One part a year is wanted to hold a 74 mm cylindrical underwater camera down in its half-round seat. Two M6 x 45 socket screws, 46 mm to either side of the camera's axis, pull the part toward the seat, whose top face lies 1 mm below that axis; their heads are 10 mm across, and they must have about 15 mm in the seat's threads. The camera sits at the bow, in salt water, where it may be pushed along its axis with 50 N, and its black acetal surface should not be marked.

A soft, stiff bow that grips half the cylinder suits this better than a thin metal band, which could mark the acetal. I rout it from 15 mm HDPE.

The inside follows the camera's 37 mm radius, and the crown is 8 mm thick. The lower faces stop 1 mm above the axis. With the seat's top 1 mm below it, a 2 mm gap remains for tightening.

The ears rise to 29 mm above the axis. With 45 mm screws this puts 15 mm into the seat. It also gives the heads room: their inner edges lie 41 mm from the axis, and the bow's outer curve is that wide up to a height of 18.5 mm. At 29 mm it has drawn in to 34 mm, so the heads sit flat. A 2.5 mm radius eases each corner between ear and bow.

The part in build123d (millimetres):

```python
"""Camera strap."""

from build123d import *

DOWN = (Align.CENTER, Align.CENTER, Align.MAX)
SIDES = (-1, 1)
CLEAR = {3: 3.4, 4: 4.5, 5: 5.5, 6: 6.6}
PLATE = 15
CAMERA_D = 74
CLAMP_WALL, CLAMP_GAP = 8, 1
CAMERA_CLAMP = dict(r=CAMERA_D / 2, axis=42, screw=46, half=54, ear=29, thread=16.5)


def facing(at, way):
    return Plane(origin=at, z_dir=way).location


def bore(places, d, depth):
    with Locations(*places):
        Cylinder(d / 2, depth, align=DOWN, mode=Mode.SUBTRACT)


def clamp_holes(screw, top, way=1):
    return [((s * screw, top, PLATE / 2), (0, way, 0)) for s in SIDES]


def strap(r, axis, screw, half, ear, thread):
    with BuildPart() as bow:
        with BuildSketch() as outline:
            Circle(r + CLAMP_WALL)
            Rectangle(2 * half, 2 * ear)
            split(bisect_by=Plane.XZ.offset(-CLAMP_GAP), keep=Keep.BOTTOM)
            fillet(outline.vertices().filter_by(lambda v: abs(v.Y - ear) < 0.01 and abs(v.X) < half - 1), 2.5)
            Circle(r, mode=Mode.SUBTRACT)
        extrude(amount=PLATE)
        bore([facing(*hole) for hole in clamp_holes(screw, ear)], CLEAR[6], ear)
    return bow.part


result = strap(**CAMERA_CLAMP)
```
